Wanted: the plate that clamps a pump's diaphragm from the liquid side, 16,000 a year. Datum: the diaphragm's outer flat and the shaft's axis.

A steel stud ties the plate to the shaft. Its 9 mm shoulder comes up through the diaphragm, and its hexagon head, 15 mm across flats and 3 mm high, starts 3 mm above the datum. The steel must not touch the liquid. Plate and stud are handled as one and tightened together to 3.5 N·m.

The plate must press the diaphragm's bead, from 7.2 to 9.2 mm radius, 0.3 mm below the datum. Beyond 18 mm radius the diaphragm folds freely.

At full stroke the cover's spherical inside stands 10.6 mm above the datum on the axis and 9.1 mm at 11 mm radius.

The diaphragm pushes the plate off the shaft with up to 1,370 N. Liquids are inks, mild solvents and water, up to 80 °C.

To seal the steel off and make one piece of the two, acetal is moulded over the stud's head.

The disc is 34 mm across, which supports the diaphragm almost to its fold, and its lower edge is rounded 2 mm. A ridge 0.3 mm high, from 7.2 to 9.2 mm radius, presses the bead into its seat.

In the middle rises a hexagon 19 mm across flats. It leaves 2 mm of plastic round the stud's 15 mm head and 2.5 mm above it, and it takes the spanner; the head's own flats pass the 3.5 N·m on to the thread. The underside of the head holds the plate against 1,370 N, at about 11 MPa.

The hexagon ends 8.5 mm above the datum. Its corners, at 11 mm radius, clear the cover by about 0.7 mm at full stroke. That is close, so a hard grain caught there would stop the stroke early.

CAD program (FreeCAD, mm):

```python
"""Fluid plate."""

import math
import FreeCAD as App
import Part
from FreeCAD import Vector

DRAFT = 0.6
STUD_SHOULDER_D, STUD_SEAT, STUD_AF, STUD_HEAD = 9, 3, 15, 3
DISC_D = 34
DISC_CROWN = 5.2
DISC_AF = 19
DIAPHRAGM_T = 1.5
DIAPHRAGM_GAP = 1.2
HUB_BEAD_R = 8.2
BEAD_W = 2
HEX = 1 / math.cos(math.radians(30))  # across corners / across flats


def hex_corners(af, z):
    r = af * HEX / 2
    angles = [math.radians(60 * i) for i in range(6)]
    return [Vector(r * math.cos(a), r * math.sin(a), z) for a in angles]


def polygon_face(points):
    return Part.Face(Part.makePolygon(points + points[:1]))


# The stud's shoulder and head, without its M6 thread; the shoulder's length sets the diaphragm's squeeze
shoulder = STUD_SEAT + DIAPHRAGM_T
stud = Part.makeCylinder(STUD_SHOULDER_D / 2, shoulder, Vector(0, 0, -DIAPHRAGM_T))
head = polygon_face(hex_corners(STUD_AF, STUD_SEAT)).extrude(Vector(0, 0, STUD_HEAD))
stud = stud.fuse(head)
stud = stud.makeFillet(0.5, [
    e for e in stud.Edges
    if isinstance(e.Curve, Part.Circle) and abs(e.Curve.Center.z - STUD_SEAT) < 0.01
])

r0, r1, ridge = HUB_BEAD_R - BEAD_W / 2, HUB_BEAD_R + BEAD_W / 2, DIAPHRAGM_GAP - DIAPHRAGM_T
rim = DISC_D / 2 - 0.1
profile = [
    (0, 0), (r0 - 0.3, 0), (r0, ridge), (r1, ridge), (r1 + 0.3, 0),
    (rim, 0), (DISC_D / 2, 3), (DISC_D / 2 - 0.5, 3.5), (DISC_AF / 2 - 1, DISC_CROWN), (0, DISC_CROWN),
]
plate = polygon_face([Vector(x, 0, z) for x, z in profile]).revolve(Vector(0, 0, 0), Vector(0, 0, 1), 360)
plate = plate.makeFillet(2, [
    e for e in plate.Edges
    if isinstance(e.Curve, Part.Circle) and abs(e.Curve.Radius - rim) < 0.01
])

height = STUD_SEAT + STUD_HEAD + 0.5
bottom = hex_corners(DISC_AF, 2)
top = hex_corners(DISC_AF - 2 * height * math.tan(math.radians(DRAFT)), 2 + height)
sides = [polygon_face([bottom[i - 1], bottom[i], top[i], top[i - 1]]) for i in range(6)]
hexagon = Part.Solid(Part.Shell([polygon_face(bottom), polygon_face(top)] + sides))

result = plate.fuse(hexagon).cut(stud)
Part.show(result)
```
